The electrics box at the back of an outdoor machine needs a lid that one person can open and let go of at any angle.

Datum: hinge pin, y rearward, z up, x from the centre. Two friction hinges hold 3 N m each; their leaves take M5 screws at x ±174 and ±204, y 13, and rest on your top face at z -4.5. A fixed cover ends at y -1.

The box has end plates with outer faces at x ±308. Their edge runs level at z -8 to y 87, slopes to y 168 at z -73, then drops to z -207. The rear lip's outer face is at y 169.5. A sponge strip on the box's front wall seals against your underside from y 13 to 18.

Fit a 22 mm stop button on top at x 0, y 49. On the back go a 19 mm latch at x 0, z -158 and an M12 aerial stud at x 60, z -122. They weigh 0.2 kg together. Rain from all sides; 400 a year.

Friction hinges limit the weight, so thickness comes first. In 2 mm sheet the lid weighs about 3.5 kg with its fittings, and its centre lies 143 mm from the pin. That needs 4.9 N m at worst, and the hinges give 6. In 3 mm it would need about 7.3 and fall shut.

One DC01 sheet is laser cut and folded into top, slope and back, following the end plates with 1.5 of air above them. The back lies against the rear lip.

Flanges 14 deep are folded down outside the end plates, 0.5 clear of them. Rain then runs off past the joint instead of into it, and the flanges stiffen the panels' ends. Along the lid the two large bends do that. The flanges are separate on each panel, so the brake can fold them before the large bends.

Square flange ends would let rain in at the bends. To clear each other they would stop 7.5 short of the lower bend and 5.5 short of the upper one, and there the sheet ends 1.5 inside the end plates' outer faces. That would leave four open notches, 15 and 11 wide. So the flange ends are cut on a slant, 25.5° at the lower bend and 19.5° at the upper, and meet with a seam of 0.8. Only in the flanges' own bends do they stop 2 and 1.5 short, clear of the large bends, which leaves a small hole at the top of each seam, up to 4 wide. The four seams and their holes are welded shut before coating, and ground flush inside, as the end plates are only 0.5 away.

The holes are 22.3 for the button, 19.3 for the latch and 12.5 for the aerial. Powder coat covers the cut edges.

CAD program (FreeCAD, mm):

```python
"""Lid. Top, slope and back of the rear box, with narrow flanges over the end plates.

Drawn at its place in the machine: the hinge pin lies at y 297, z 500.5.
"""

import math
import FreeCAD as App
import Part
from FreeCAD import Vector

SIDES = (1, -1)  # left, right
CLEAR = {3: 3.4, 4: 4.5, 5: 5.5, 6: 6.6, 8: 9, 10: 11, 12: 12.5, 20: 20.5}  # holes for screws
SHEET = 2
PLAY = 0.5
FRAME_X = 308


def reach(start, length, angle):
    """The point at that length from start; the angle is counted from the first axis toward the second."""
    return (start[0] + length * math.cos(math.radians(angle)), start[1] + length * math.sin(math.radians(angle)))


def bearing_to(a, b):
    return math.degrees(math.atan2(b[1] - a[1], b[0] - a[0]))


COVER_Z = 496
COVER_Y = (66, 296)
BOX_Y = (308, 466.5)
BOX_Z = 293
BOX_KNEE = (386, 429)
LID_FLANGE = 14
SEAM = 0.8  # between the flanges' ends at a large bend; welded shut
HINGE, HINGE_X, HINGE_HOLES = (COVER_Y[1] + 1, COVER_Z + 4.5), 189, (30, 26)
STOP_Y = 346
LATCH_Z = 342
REAR_AERIAL = (60, 378)
AERIAL_STUD_D = 12


def outline(points):
    """The face of a polygon in XY; a third number rounds that corner."""
    corners, edges = [], []
    for before, here, after in zip(points[-1:] + points[:-1], points, points[1:] + points[:1]):
        p = Vector(*here[:2])
        if len(here) == 2:
            corners.append((p, p))
            continue
        a, b = (Vector(*before[:2]) - p).normalize(), (Vector(*after[:2]) - p).normalize()
        half = a.getAngle(b) / 2
        back = here[2] / math.tan(half)
        middle = p + (a + b).normalize() * (here[2] / math.sin(half) - here[2])
        corners.append((p + a * back, p + b * back))
        edges.append(Part.Arc(p + a * back, middle, p + b * back).toShape())
    edges += [Part.LineSegment(a[1], b[0]).toShape() for a, b in zip(corners, corners[1:] + corners[:1])]
    return Part.Face(Part.Wire(Part.sortEdges(edges)[0]))


def strip(points, t, r=None):
    """The section of a folded sheet: points are the corners of one face, the metal lies to their left, r is the inner radius."""
    r = r or t
    ways = [bearing_to(a, b) for a, b in zip(points, points[1:])]
    near, far = [points[0]], [reach(points[0], t, ways[0] + 90)]
    for p, a, b in zip(points[1:], ways, ways[1:]):
        turn = (b - a + 180) % 360 - 180
        near.append((*p, r + t if turn > 0 else r))
        far.append((*reach(p, t / math.cos(math.radians(turn / 2)), a + turn / 2 + 90), r if turn > 0 else r + t))
    return outline(near + [points[-1], reach(points[-1], t, ways[-1] + 90)] + far[::-1])


def rod(d, a, b):
    """A cylinder from a to b."""
    a, b = Vector(*a), Vector(*b)
    return Part.makeCylinder(d / 2, (b - a).Length, a, b - a)


def hinge_screws(row):
    """On the cover (row -1) or the lid (row 1)."""
    return [(s * HINGE_X + i * HINGE_HOLES[0] / 2, HINGE[0] + row * HINGE_HOLES[1] / 2) for s in SIDES for i in (1, -1)]


bend, rear, half = 2 * SHEET, BOX_Y[1] + SHEET, FRAME_X + PLAY + SHEET
path = [(rear, BOX_Z), (rear, BOX_KNEE[1]), (BOX_KNEE[0], COVER_Z), (HINGE[0] + 1, COVER_Z)]
ways = [bearing_to(a, b) for a, b in zip(path, path[1:])]
mitres = {p: (before + after) / 2 for p, before, after in zip(path[1:], ways, ways[1:])}  # at each large bend, the direction square to its seam

section = strip(path, SHEET)
section.Placement = App.Placement(Vector(0, 0, 0), App.Rotation(Vector(1, 1, 1), 120))  # x to y, y to z
lid = section.extrude(Vector(half - bend, 0, 0))

for a, b, short in zip(path, path[1:], ((0, 2), (2, 1.5), (1.5, 4))):  # the flanges' own bends stop clear of the large ones
    way = bearing_to(a, b)
    section = strip([(half, -LID_FLANGE), (half, 0), (half - bend - 1, 0)], SHEET)
    section.Placement = App.Placement(Vector(0, *reach(a, short[0], way)), App.Rotation(Vector(1, 0, 0), way - 90))
    flange = section.extrude(Vector(0, *reach((0, 0), math.dist(a, b) - sum(short), way)))
    for p, s in ((a, 1), (b, -1)):
        if p in mitres:  # cuts the end on a slant
            start = Vector(half, *reach(p, s * SEAM / 2, mitres[p]))
            flange = flange.cut(Part.makeCylinder(2 * LID_FLANGE, 2 * LID_FLANGE, start, Vector(0, *reach((0, 0), -s, mitres[p]))))
    lid = lid.fuse(flange).removeSplitter()

for p in hinge_screws(1)[:2]:
    lid = lid.cut(rod(CLEAR[5], (*p, COVER_Z - SHEET), (*p, COVER_Z)))
lid = lid.fuse(lid.mirror(Vector(0, 0, 0), Vector(1, 0, 0))).removeSplitter()

lid = lid.cut(rod(22.3, (0, STOP_Y, COVER_Z - SHEET), (0, STOP_Y, COVER_Z)))  # the standard hole of a 22 mm button
for d, (x, z) in ((19.3, (0, LATCH_Z)), (CLEAR[AERIAL_STUD_D], REAR_AERIAL)):
    lid = lid.cut(rod(d, (x, rear - SHEET, z), (x, rear, z)))

result = lid
Part.show(result)
```
